An infrared receiver hangs on thin legs below a toy's circuit board, its lens poking out underneath. This part sets its height and takes the load when the toy lands on the lens: 20 N straight up. Measure from the board's underside, on the receiver's centreline. The receiver's flat back, 6.0 x 4.8 mm, must stay 11.2 mm down. A switch 4.5 mm wide, along the receiver's long side, and 3.3 high hangs from the board directly between the two. The board is 0.8 mm thick and has two 1.0 mm holes, 3.55 mm to either side of the centreline. The receiver's legs rise 4.9 mm out on one side. Half a million are needed each year, for use in dry rooms.

The switch sits in the direct line of the load, so the strut is a fork that straddles it. Its foot, 4.0 mm wide, stands on the receiver's back. Two prongs reach the board, 0.55 mm clear of the switch at each side, and the crotch stays 0.4 mm below it.

Each prong is 1.5 x 1.2 mm and carries 10 N. Its shoulder bears on the board round the 1.0 mm hole, over 1.8 - 0.8 = 1.0 mm², so the stress is 10 MPa, which ABS bears easily. The prongs' shoulders meet the board and fix the 11.2 mm height. Pegs of 0.9 mm enter the two holes and only locate, with a small chamfer to find their way in. The prongs end 4.3 mm out, 0.6 short of the receiver's legs.

The whole fork is one flat profile, so a simple two-plate mould parted through the pegs' axes makes it without slides.

CAD program (FreeCAD, mm):

```python
"""Receiver strut. A fork that stands on the receiver's back, straddles the switch and is pegged into the board. It sets the receiver's height, and takes a push on its lens.
The origin is the middle of the foot, on the receiver's back; z rises to the board's underside at 11.2, and y runs along the receiver's long side."""

import FreeCAD as App
import Part
from FreeCAD import Vector

BOARD_T = 0.8
BOARD_Z = 17.0
RECEIVER_T = 2.8
RECEIVER_X, RECEIVER_Z = 11.2, 3.0  # centreline, and underside of the receiver's housing, measured in the whole toy as BOARD_Z is
STRUT_T = 1.2
STRUT_FOOT_W = 4.0
STRUT_PRONG_W = 1.5
STRUT_PEG_Y = 3.55
STRUT_PEG_D = 0.9
SWITCH_H = 3.3
STRUT_HOLES = [(RECEIVER_X, way * STRUT_PEG_Y) for way in (-1, 1)]

height = BOARD_Z - RECEIVER_Z - RECEIVER_T
crotch, inner, outer = height - SWITCH_H - 0.4, STRUT_PEG_Y - STRUT_PRONG_W / 2, STRUT_PEG_Y + STRUT_PRONG_W / 2

half = [(STRUT_FOOT_W / 2, 0), (outer, crotch - 1), (outer, height), (inner, height), (inner, crotch)]
outline = half + [(-y, z) for y, z in reversed(half)]
fork = Part.Face(Part.makePolygon([Vector(-STRUT_T / 2, y, z) for y, z in outline + outline[:1]]))
strut = fork.extrude(Vector(STRUT_T, 0, 0))
strut = strut.makeFillet(0.4, [e for e in strut.Edges if abs(abs(e.CenterOfMass.y) - inner) < 0.01 and abs(e.CenterOfMass.z - crotch) < 0.01])

pegs = [Part.makeCylinder(STRUT_PEG_D / 2, BOARD_T, Vector(0, y, height)) for _, y in STRUT_HOLES]
strut = strut.multiFuse(pegs).removeSplitter()
strut = strut.makeChamfer(0.15, [e for e in strut.Edges if e.CenterOfMass.z > height + BOARD_T - 0.01])

result = strut
Part.show(result)
```
